In a rover's body, a swinging bar links the two wheel rockers, and it turns on an upright post. This part holds the post's foot on a cross member whose top rail is only 12 mm wide and 14 mm high, and which spans 360 mm between the side walls. The post has an 11.98 mm spigot, 7.5 mm long, under a 15.5 mm collar; an M5 screw runs down through it into the member. With the post's axis as datum, the member has M4 threads at 139.5 and 172 mm either side, along its length. When someone leans on the rover, the bar pushes the post fore and aft with 570 N, 24 mm above the rail. The post must not shift by more than 1 mm. Four are needed a year.

The push runs across the rail's thin direction. Alone between the walls, a 12 x 14 mm rail would bend by up to 4 mm under 570 N, so this part has to supply sideways stiffness.

A flat plate does that with little weight. It is 8 mm of 6061, milled, 40 mm wide at the post and tapering to 16 mm at the ends, as the bending moment does. Between the outer screws the moment is 570 × 344 / 4 = 49 N m. At the bored middle that is 24 MPa. Taken at its mean width of 28 mm, the plate bends by about 0.5 mm.

It is 358 mm long, which leaves 1 mm to each wall. The 12 mm bore has a small lead-in and goes right through. At 8 mm it is deeper than the spigot, so the collar seats on the plate's face before the spigot can touch the rail.

CAD program (build123d, mm):

```python
"""Differential bridge."""

from build123d import *

CLEAR = {2.5: 2.9, 3: 3.4, 4: 4.5, 5: 5.5}
LEAD_IN = 0.5
HALF_W = 200
SIDE_T = 20
SIDE_IN = HALF_W - SIDE_T
ROW = 46.5
DECK_SCREW_X = 3 * ROW
BAR_BEARING = (12, 24, 6)
BRIDGE_T, BRIDGE_MID, BRIDGE_TIP, BRIDGE_SCREWS = 8, 20, 8, [(s * x, 0) for s in (-1, 1) for x in (DECK_SCREW_X, 172)]
DOWN = (Align.CENTER, Align.CENTER, Align.MAX)


def on(z, points):
    return [(x, y, z) for x, y in points]


def sink(d, depth):
    Cylinder(d / 2, depth, align=DOWN, mode=Mode.SUBTRACT)


def seat(d, depth, lead=LEAD_IN):
    """A bore with a lead-in chamfer."""
    sink(d, depth)
    Cone(d / 2, d / 2 + lead, lead, align=DOWN, mode=Mode.SUBTRACT)


def rounded(corners, radius):
    with BuildSketch() as outline:
        Polygon(*corners, align=None)
        fillet(outline.vertices(), radius)
    return outline.sketch


def tapered(end, tip, middle):
    return rounded([(end, -tip), (end, tip), (0, middle), (-end, tip), (-end, -tip), (0, -middle)], 5)


def bridge_outline():
    return tapered(SIDE_IN - 1, BRIDGE_TIP, BRIDGE_MID)


with BuildPart() as bridge:
    extrude(bridge_outline(), BRIDGE_T)
    with Locations((0, 0, BRIDGE_T)):
        seat(BAR_BEARING[0], BRIDGE_T, 0.3)
    with Locations(*on(BRIDGE_T, BRIDGE_SCREWS)):
        sink(CLEAR[4], BRIDGE_T)

result = bridge.part
```
